Each drop-down flap of a light-tight cabinet turns on two pivots, and the space behind its lower edge has to be closed so that no light shows in a 10 s exposure. With the pivot axis as datum, the flap's heel sweeps a radius of 11 mm, the flap's back and the wall's inner face lie 7.5 mm in front, the wall's opening ends 10 mm below, and the frame that stops the flap begins 15 mm above, its front level with the wall's inner face. The frame's window, 140 mm wide, is open at the bottom, so only its two legs reach down that far. End plates 152 mm apart carry the pivots, and when a hand leans with 50 N on the open flap's outer edge they are levered upward with 475 N in all; three bars per cabinet make 1,500 a year.

The heel must turn freely inside something that light cannot pass. A channel does both: 27 mm high inside and 13 mm deep behind the axis, it clears the 11 mm sweep by at least 2 mm. It is 1.5 mm steel with three bends, black like the chamber.

Its lower side turns down into a 15 mm flange, spot welded to the wall. The channel's floor lies 3.5 mm below the opening's edge, so light that slips under the flap meets black steel before it can turn upward.

The upper side meets the stop frame's legs at its two ends. It ends 0.8 mm behind the flap's back, because a bar that touched first would hold the flap off its frame. Between the legs, though, this alone leaves a slit 0.8 mm wide and 140 mm long into the chamber, and light reflected inside the channel can reach it. The frame's designer is therefore asked for a strip 5 mm high across the foot of the window, cut in one piece with the legs. It gives the same lap as at the flap's sides, and costs the window 5 mm of its height. The frame as drawn doesn't have it yet, so the trap is not closed, and the frame must get its strip before the bar is made.

The bar butts against the strip and the legs, and a bead of black sealant closes this joint along all 152 mm. It is laid from outside after coating, before the flap goes in, and fills the 0.8 mm step between the bar's edge and the frame's front. It is struck off level with that front, so that it can't hold the flap off. Behind the frame it would be in the way of the door's viewing pane.

The bar is 152 mm long, and the end plates are TIG welded across its ends. The 475 N pull acts 6.75 mm from the middle of the flange: 475 x 6.75 = 3,200 N mm on 152 x 1.5²/6 = 57 mm³ gives an average of 56 MPa along the bend.

The part in CadQuery (millimetres):

```python
"""Pivot bar. The light trap behind a flap's heel: a channel with a welding flange.

The origin is the middle of the shut flap's lower edge, on the wall's outer face;
y points up and z out of the cabinet. The pivot axis lies at y = 8, z = -9.
"""

import cadquery as cq

T = 1.5
FLAP_W = 150
FLAP_GAP = 1
PIVOT_UP = 8
BAR_W, BAR_H, BAR_DEEP, BAR_FLANGE, BAR_GAP = FLAP_W + 2 * FLAP_GAP, 30, 22, 15, 0.8
SIDES = (-1, 1)

low, high = (PIVOT_UP + s * (BAR_H / 2 - T) for s in SIDES)

# The bends, as (y, z) of their sharp corners
inner = [(high, -BAR_DEEP), (low, -BAR_DEEP), (low - T, -2 * T)]
outer = [(high + T, -BAR_DEEP - T), (low - T, -BAR_DEEP - T), (low, -T)]

result = (
    cq.Workplane("YZ")
    .polyline([
        (high, -T - BAR_GAP),
        (high, -BAR_DEEP),
        (low, -BAR_DEEP),
        (low, -T),
        (low - BAR_FLANGE, -T),
        (low - BAR_FLANGE, -2 * T),
        (low - T, -2 * T),
        (low - T, -BAR_DEEP - T),
        (high + T, -BAR_DEEP - T),
        (high + T, -T - BAR_GAP),  # butts against the stop frame; black sealant fills the step in front
    ])
    .close()
    .extrude(BAR_W / 2, both=True)
)

for corners, radius in ((inner, T), (outer, 2 * T)):
    for y, z in corners:
        result = result.edges(cq.selectors.NearestToPointSelector((0, y, z))).fillet(radius)
```
